- This is the outermost fixed electrode of a variable vacuum capacitor. It stands between two moving cylinders without touching them.
- Heights are from its seat on the electrode plate. The seat is flat out to 69.5 mm diameter, around a centring step 66.95 mm in diameter and 0.5 mm high.
- The next fixed electrode, 67 mm in diameter, sits on top of that step.
- Moving neighbours: one with a 72.4 mm bore outside, one of 69 mm diameter inside. At full mesh their rims come down to 5 mm, and the floor above comes down to 31.7 mm.
- Overlap wanted at full mesh: 22 mm.
- Test voltage 6.5 kV peak, field to stay below 15 kV/mm with up to 0.24 mm of the gap lost to tolerances.
- High vacuum, brazing heat of 800 °C.
- Yearly need: 1,000.

Between the 69 mm and 72.4 mm neighbours there is 1.7 mm a side. A 0.3 mm wall at 71 mm outside diameter splits the rest into two equal gaps of 0.7 mm. On test that is 9.3 kV/mm, and 14 kV/mm if tolerances take 0.24 mm.

The height follows from the mesh: rims at 5 mm plus 22 mm of overlap make 27 mm. That leaves 4.7 mm to the floor above.

I spin it from oxygen-free copper sheet on a mandrel, trim it and bore out the floor. What remains of the floor is a flange 2 mm wide with a 67 mm hole, which drops over the step and centres the cylinder for brazing. At 0.3 mm thick it stays below the next seat. Spinning needs a round corner, 0.9 mm outside and 0.6 mm inside. A 0.15 mm chamfer under the hole clears the root of the step.

The model, in CadQuery:

```python
"""Fixed cylinder 71."""

import cadquery as cq

CYLINDER_D = 73  # the outermost moving one
CYLINDERS, CYLINDER_L, CYLINDER_WALL, CYLINDER_R, GAP = 11, 27, 0.3, 0.9, 0.7
RISER, RISER_CHAMFER, TIP_CLEAR = 0.5, 0.15, 1.5  # a step's height, room for its root, and the least room before a rim
FIXED_Z = 23
TO_FULL_MESH = 2
PLATE_Z = 57
CYLINDER_STEP = 4 * (CYLINDER_WALL + GAP)  # from one diameter of a set to the next
MOVING_DS = [CYLINDER_D - n * CYLINDER_STEP for n in range(CYLINDERS)]
FIXED_DS = [d - CYLINDER_STEP / 2 for d in MOVING_DS]
MESH_ROOM = PLATE_Z - TO_FULL_MESH - FIXED_Z - CYLINDER_WALL - TIP_CLEAR
CYLINDER_LS = [min(CYLINDER_L - n * RISER, MESH_ROOM - 2 * n * RISER) for n in range(CYLINDERS)]  # rims end level where there is room


def make_cylinder(d, length):
    hole, bore = d - CYLINDER_STEP, d - 2 * CYLINDER_WALL
    inner_r = CYLINDER_R - CYLINDER_WALL
    return (
        cq.Workplane("XZ")
        .moveTo(hole / 2, RISER_CHAMFER)
        .lineTo(hole / 2 + RISER_CHAMFER, 0)
        .lineTo(d / 2 - CYLINDER_R, 0)
        .tangentArcPoint((d / 2, CYLINDER_R), relative=False)
        .lineTo(d / 2, length)
        .lineTo(bore / 2, length)
        .lineTo(bore / 2, CYLINDER_WALL + inner_r)
        .tangentArcPoint((bore / 2 - inner_r, CYLINDER_WALL), relative=False)
        .lineTo(hole / 2, CYLINDER_WALL)
        .close()
        .revolve(360, (0, 0, 0), (0, 1, 0))
    )


result = make_cylinder(FIXED_DS[0], CYLINDER_LS[0])
```
